- Wanted: 20,000 a year of the rigid arm above the top contact of a 36 kV fuse cutout. It backs up the contact's spring and takes the shocks of closing and of a blown fuse.
- Heights are from the top face of the insulator's lug, distances from the M10 bolt that clamps the arm on it.
- The contact strip's foot and a terminal lie on top of the arm, under the same bolt. The strip then rises, passes at least 10 mm high over the arm's front end, and turns down 160 mm in front.
- A coil spring, 30 mm outside and 25 mm inside, pushes up with 90 N. Its axis is 111 mm in front and its upper end 2.5 mm below the datum.
- On that axis a 7 mm guide stem slides up and down. Its 9 mm shoulder must land on the arm.
- A 6 mm grooved pin is held 39 mm in front, pointing down.
- Closing slam: 300 N backwards on the stem. Recoil upwards: not yet known.

Since the recoil is unknown, the arm is made stiff and its limit worked out. It is 8 mm S355 plate, 32 mm wide. Through the bolt hole it would yield at an upward push of 355 × 224 mm³ / 111 mm = about 716 N, eight times the spring's 90 N. Whether that covers a blown fuse must be tested.

It is stamped and bent, then galvanised. A shallow joggle lowers the front by 2.5 mm and so puts the spring's seat at the height asked for.

A 20 mm boss, pushed 3 mm out of the plate by half-shearing, stands inside the spring's 25 mm bore and keeps it from wandering. It needs no extra piece.

The guide hole is 7.7 mm: the 7 mm stem slides with play, yet the 9 mm shoulder can't pass. This hole and the 6 mm one for the grooved pin are drilled, because punches slimmer than the 8 mm plate is thick would break early. The 11 mm bolt hole is pierced.

The model, in FreeCAD:

```python
"""Recoil arm."""

import math

import FreeCAD as App
import Part
from FreeCAD import Vector

BOLT_X, BOLT_HOLE, BOLT_EDGE, STRAP_W = 79, 11, 14, 32
TUBE_X = 190
REACH = TUBE_X - BOLT_X
KEY_X = 39
KEY_D = 6
ARM_T, ARM_CORNER, ARM_DROP = 8, 6, 2.5
ARM_PATH = [(-BOLT_EDGE, ARM_T / 2), (60, ARM_T / 2, 10), (75, ARM_T / 2 - ARM_DROP, 10), (REACH + 16, ARM_T / 2 - ARM_DROP)]
SPIGOT_D, SPIGOT_H = 20, 3  # half-sheared from the arm, it locates the spring
STEM_HOLE = 7.7


def strap(path, t, corner, width=STRAP_W):
    """A bent strip with rounded corners."""
    (x0, z0), (x1, z1, r1), (x2, z2, r2), (x3, z3) = path
    r1, r2 = r1 + t / 2, r2 + t / 2  # radii of the middle line
    slope = math.atan2(z1 - z2, x2 - x1)
    y = -width / 2
    center1 = Vector(x1 - r1 * math.tan(slope / 2), y, z1 - r1)
    center2 = Vector(x2 + r2 * math.tan(slope / 2), y, z2 + r2)
    normals = [Vector(math.sin(a), 0, math.cos(a)) for a in (0, slope / 2, slope)]

    def side(d):
        """The edges at height d above the middle line, from start to end."""
        bend1 = [center1 + n * (r1 + d) for n in normals]
        bend2 = [center2 - n * (r2 - d) for n in reversed(normals)]
        return [
            Part.LineSegment(Vector(x0, y, z0 + d), bend1[0]).toShape(),
            Part.Arc(*bend1).toShape(),
            Part.LineSegment(bend1[2], bend2[0]).toShape(),
            Part.Arc(*bend2).toShape(),
            Part.LineSegment(bend2[2], Vector(x3, y, z3 + d)).toShape(),
        ]

    end = Part.makeLine(Vector(x3, y, z3 + t / 2), Vector(x3, y, z3 - t / 2))
    start = Part.makeLine(Vector(x0, y, z0 - t / 2), Vector(x0, y, z0 + t / 2))
    profile = Part.Wire(side(t / 2) + [end] + side(-t / 2)[::-1] + [start])
    part = Part.Face(profile).extrude(Vector(0, width, 0))
    corners = [e for e in part.Edges if e.BoundBox.XLength < 0.01 and e.BoundBox.YLength < 0.01]
    return part.makeFillet(corner, corners)


arm = strap(ARM_PATH, ARM_T, ARM_CORNER)
spigot = Part.makeCylinder(SPIGOT_D / 2, SPIGOT_H, Vector(REACH, 0, -ARM_DROP - SPIGOT_H))
arm = arm.fuse(spigot).removeSplitter()
arm = arm.cut(spigot.translated(Vector(0, 0, ARM_T)))
for x, d in ((0, BOLT_HOLE), (KEY_X, KEY_D), (REACH, STEM_HOLE)):
    arm = arm.cut(Part.makeCylinder(d / 2, 4 * ARM_T, Vector(x, 0, -2 * ARM_T)))

result = arm
Part.show(result)
```
